Fingers open a bedside drawer by this one small piece, which must match gold metalwork and stand a tug of 100 N. It sits in the centre of a window 345 × 99 mm, on woven webbing that lies 2 mm below the surrounding face. An M4 × 22 screw comes from inside the drawer through a 1 mm washer, a 12 mm board and the 1 mm webbing, so 8 mm of it is left to hold the piece. The hole in the board is 4.5 mm. Each nightstand has two drawers, which makes 6,000 pieces a year.

I turn it from aluminium 6061 bar and paint it gold. At 6,000 a year a round shape from a lathe needs no mould, and aluminium cuts and taps easily.

The head is 18 mm across and 7 thick, on a 10 mm stem. The whole is 22 mm long, so it stands 20 mm proud of the face and leaves 15 mm between head and webbing for fingertips. A 2.5 mm cove under the head gives them a smooth hold. The front edge is rounded to 3 mm and the rear rim to 1.

The screw offers 8 mm, twice its diameter. I tap 12 mm, so it never bottoms before the knob is tight, and drill 15 to leave the tap room. The stem has 3 mm of wall round the thread. The hole's mouth is chamfered to 4.5 mm to lead the screw in. The thread is masked when the knob is painted.

CAD program (CadQuery, mm):

```python
"""Knob."""

import cadquery as cq

KNOB_D, KNOB_L, KNOB_HEAD, KNOB_STEM = 18, 22, 7, 10
KNOB_COVE, KNOB_RIM, KNOB_EDGE = 2.5, 1, 3
KNOB_THREAD, KNOB_TAP_DRILL, KNOB_HOLE, KNOB_TAP_L, KNOB_DRILL_L = 4, 3.3, 4.5, 12, 15  # M4

under_head = KNOB_L - KNOB_HEAD
knob = (
    cq.Workplane("XZ")
    .moveTo(0, 0)
    .lineTo(KNOB_STEM / 2, 0)
    .lineTo(KNOB_STEM / 2, under_head - KNOB_COVE)
    .tangentArcPoint((KNOB_STEM / 2 + KNOB_COVE, under_head), relative=False)
    .lineTo(KNOB_D / 2 - KNOB_RIM, under_head)
    .tangentArcPoint((KNOB_D / 2, under_head + KNOB_RIM), relative=False)
    .lineTo(KNOB_D / 2, KNOB_L - KNOB_EDGE)
    .tangentArcPoint((KNOB_D / 2 - KNOB_EDGE, KNOB_L), relative=False)
    .lineTo(0, KNOB_L)
    .close()
    .revolve(360, (0, 0), (0, 1))
)
knob = knob.faces("<Z").workplane().cskHole(KNOB_THREAD, KNOB_HOLE, 90, depth=KNOB_TAP_L)
knob = knob.faces("<Z").workplane().hole(KNOB_TAP_DRILL, KNOB_DRILL_L)

result = knob
```
